Payloads on our tilting test table are top-heavy. Under the cradle hangs an open drum, and its lower end, 205 mm below the tilt axis, needs a lid that also works as ballast.

The drum's end face is a ring from 321 to 348 mm diameter with eight M6 tapped holes on a 333 mm circle. The lid alone should give at least 20 N m of bottom-heaviness at 90° of tilt. It must also carry up to 24 loose weights, each 70 mm across, 36 mm high and 1.1 kg, in stacks of three. Each weight has an M8 stud that stands out 14 mm. The stacks should sit far out but inside the lid's rim, and no corner may pass 380 mm from the tilt axis. Users change weights by hand. Indoors; 20 a year.

Weight is the point, so I choose steel: a 346 mm disc of S235, 15 mm thick, is 11 kg. With its middle 212 mm below the axis it gives 23 N m. The same disc in aluminium would give 8.

The thickness also suits the studs, whose 14 mm finds thread all the way. Eight M8 holes on a 272 mm circle put neighbouring stacks 104 mm apart, enough to get fingers round a 70 mm weight. Their outer edges reach 171 mm from the centre, just inside the rim. With three weights in a stack, the lowest corner passes about 370 mm from the tilt axis, inside the limit.

The disc is laser-cut, then drilled and tapped in a jig. Its lower rim is chamfered by 0.5 mm because hands work there, and it is blackened against rust.

CAD program (build123d, mm):

```python
"""Ballast plate; z = 0 on its underside, 220 below the tilt axis. Its upper face meets the drum."""

import math
from typing import NamedTuple
from build123d import *

THREAD_PITCH = {3: 0.5, 4: 0.7, 5: 0.8, 6: 1, 8: 1.25, 10: 1.5, 12: 1.75, 16: 2}
CLEARANCE = {3: 3.4, 4: 4.5, 5: 5.5, 6: 6.6, 8: 9, 10: 11, 12: 13.5}
COUNTERBORE = {3: 6.5, 4: 8, 5: 10, 6: 11, 8: 15, 10: 18, 12: 20}
EDGE = 0.5
IN_FACE = (Align.CENTER, Align.CENTER, Align.MAX)


class Holes(NamedTuple):
    """Equal holes in one face, whose z points out of the metal."""
    face: Plane
    spots: list
    d: float
    depth: float
    kind: str = "drilled"  # or tapped, reamed
    through: bool = True
    pitch: float = 0
    head: float = 0  # width of a counterbore or countersink
    sunk: float = 0  # depth of a counterbore
    lead: float = 0  # chamfer of a counterbore's mouth


def tapped(face, spots, m, depth, through=False, pitch=0, lead=0):
    return Holes(face, spots, m, depth, "tapped", through, pitch or THREAD_PITCH[m], m + 2 * lead if lead else 0)


def passing(face, spots, m, depth, sunk=0, lead=0):
    return Holes(face, spots, CLEARANCE[m], depth, head=COUNTERBORE[m] if sunk else 0, sunk=sunk, lead=lead)


def polar(r, angle):
    return r * math.cos(math.radians(angle)), r * math.sin(math.radians(angle))


def ring(count, circle, start=0):
    return [polar(circle / 2, start + k * 360 / count) for k in range(count)]


def below(z):
    return Plane((0, 0, z), (1, 0, 0), (0, 0, -1))


def pilot_depth(holes):
    """How deep the drill goes at full width: three pitches past a blind thread."""
    return holes.depth + (0 if holes.through else 3 * holes.pitch)


def pilot_width(holes):
    return round((holes.d - {"tapped": holes.pitch, "reamed": 0.2, "drilled": 0}[holes.kind]) * 20 + 0.01) / 20


def drill_point(d, angle=118):
    return d / 2 / math.tan(math.radians(angle / 2))


def drill(*patterns):
    """Cuts hole patterns in the part that is being built."""
    for holes in patterns:
        with Locations(holes.face), Locations(*holes.spots):
            Cylinder(holes.d / 2, holes.depth, align=IN_FACE, mode=Mode.SUBTRACT)
            if pilot_depth(holes) > holes.depth:
                Cylinder(pilot_width(holes) / 2, pilot_depth(holes), align=IN_FACE, mode=Mode.SUBTRACT)
            if not holes.through:
                with Locations((0, 0, -pilot_depth(holes))):
                    Cone(0, pilot_width(holes) / 2, drill_point(pilot_width(holes)), align=IN_FACE, mode=Mode.SUBTRACT)
            if holes.sunk:
                Cylinder(holes.head / 2, holes.sunk, align=IN_FACE, mode=Mode.SUBTRACT)
            elif holes.head:
                Cone(holes.d / 2, holes.head / 2, (holes.head - holes.d) / 2, align=IN_FACE, mode=Mode.SUBTRACT)
            if holes.lead:
                Cone(holes.head / 2, holes.head / 2 + holes.lead, holes.lead, align=IN_FACE, mode=Mode.SUBTRACT)


def end_face(piece, side, axis=Axis.Z):
    """A piece's outermost face along an axis: side is 1 or -1."""
    return piece.faces().sort_by(axis)[-1 if side > 0 else 0]


BALLAST_D, BALLAST_T, BALLAST_BOLTS = 346, 15, ring(8, 333, 22.5)
WEIGHT_SEATS = ring(8, 272)  # three weights on each seat add 70 N m at 90 degrees of tilt
BALLAST_HOLES = [passing(below(0), BALLAST_BOLTS, 6, BALLAST_T), tapped(below(0), WEIGHT_SEATS, 8, BALLAST_T, True)]
d = BALLAST_D
thickness = BALLAST_T
hole = 0
patterns = BALLAST_HOLES
open_side = -1

with BuildPart() as plate:
    with BuildSketch():
        Circle(d / 2)
        if hole:
            Circle(hole / 2, mode=Mode.SUBTRACT)
    extrude(amount=thickness)
    if open_side:
        chamfer(end_face(plate, open_side).outer_wire().edges(), EDGE)
    drill(*patterns)

result = plate.part
```
